Design the cover for a service hatch in the floor of a turntable's gear guard. Through the hatch a fitter cleans the teeth and measures their backlash.

- The opening is 168 mm in the radial direction by 150 mm across, with 12 mm corner radii, in a flat 3 mm steel sheet.
- The cover goes on from below. Four M6 studs point down from the sheet, 130 mm apart radially and 176 mm across, centred on the opening.
- A thick deck's edge runs across, 16 mm from the opening on the side toward the table's axis.
- It must open only with a tool, and leave no gap for fingers.
- It carries its own weight and what falls on it: dust, grease, a dropped nut. A push from below presses it against the sheet.
- Quantity: 60 a year.

Nothing loads this cover but its own weight and some dirt, so a flat sheet is enough. It is laser-cut from 3.04 mm S235 and painted. At 188 x 200 mm it weighs 0.188 x 0.2 x 0.00304 x 7,850 = 0.9 kg, which one hand holds up while the other starts a nut.

Radially it overlaps the opening by only 10 mm on each side, because the deck's edge is near: 6 mm stay free there. Across, the overlap is 25 mm, which takes in the studs and leaves 12 mm from their centres to the edge.

The four holes are 7.5 mm for M6 studs. The 0.75 mm of play all round takes up small errors in the studs' places, so the cover goes on without force. Nuts hold it, and they need a spanner.

The model, in OpenSCAD:

```openscad
// Hatch cover. For service, with the isolator locked off: to clean the teeth, gauge the backlash or take off a plate that shuts one of the table's slots from below.

$fn = 96;

GUARD_T = 3.04;
HATCH_R = 12;
HATCH_COVER = [188, 200];
HATCH_PITCH = [130, 176];
STUD_CLEAR = 7.5;
eps = 0.01;

function corners(pitches, centre = [0, 0]) =
    [for (i = [-1, 1], j = [-1, 1]) [centre[0] + i * pitches[0] / 2, centre[1] + j * pitches[1] / 2]];

HATCH_STUDS = corners(HATCH_PITCH);

module rounded_rectangle(size, r) {
    offset(r = r)
        square([size[0] - 2 * r, size[1] - 2 * r], center = true);
}

difference() {
    linear_extrude(height = GUARD_T)
        rounded_rectangle(HATCH_COVER, HATCH_R);
    for (p = HATCH_STUDS)
        translate([p[0], p[1], -eps])
            cylinder(d = STUD_CLEAR, h = GUARD_T + 2 * eps);
}
```
